We need the low band that closes the back of a stabilizer cabinet's welded frame and ties its two sides together. Datums are the frame's rear plane, the ground and the cabinet's middle.

- The side frames, of 2 mm steel, end 350 mm each side of the middle, flush with the rear plane. The seams are ground flush.
- Four base rails end against the band's front side, from 10 to 90 mm above the ground. They are cut to suit.
- The floor sheet's underside is 2 mm above the ground. The sheet ends 10 mm in front of the rear plane and needs support there.
- A flat rear cover lies on the rear plane from 80 mm upward.
- Heavy units slide in from the rear with their feet 110 mm above the ground.

When the cabinet hangs from a crane, an estimated 147 kg bears on this band through the rails. Dry indoor site; 300 a year.

This is a beam of 700 mm span when the cabinet is lifted, and a flush closing face at all other times. A channel does both: 2 mm DC01, laser cut, bent with its flanges forward, welded in and powder coated. No press tool is needed for 300 a year.

The load is 147 × 9.81 = 1,440 N. If all of it hung at mid-span, the moment would be 1,440 × 700 / 4 = 252 N m. The section has 10.4 cm³, which gives 24 N/mm².

- **Height 100 mm:** the 80 mm rails fit between the flanges, the rear cover laps the band by 20 mm, and incoming units pass 10 mm above it.
- **Flanges 40 mm:** the lower one carries 30 mm of the floor sheet, and the upper one stiffens the free edge.
- **Length 700 mm:** the ends butt on the side frames, so the outside can be ground flush.

The web has no holes, as nothing is screwed to it.

The part in CadQuery (millimetres):

```python
"""Plinth rear."""

import cadquery as cq

WIDTH = 780
FRAME = 2
PLINTH = 100
FLANGE = 40
OPENING = WIDTH - 2 * FLANGE


def folded_channel(height, flange, length, t=FRAME):
    """Along x about the middle of its web's back, with the flanges toward +y."""
    inside = (
        cq.Workplane("XY", origin=(0, t, 0))
        .box(length, flange - t, height - 2 * t, centered=(True, False, True))
        .edges("|X and <Y")
        .fillet(t)
    )
    return (
        cq.Workplane("XY")
        .box(length, flange, height, centered=(True, False, True))
        .edges("|X and <Y")
        .fillet(2 * t)
        .cut(inside)
    )


result = folded_channel(PLINTH, FLANGE, OPENING)
```
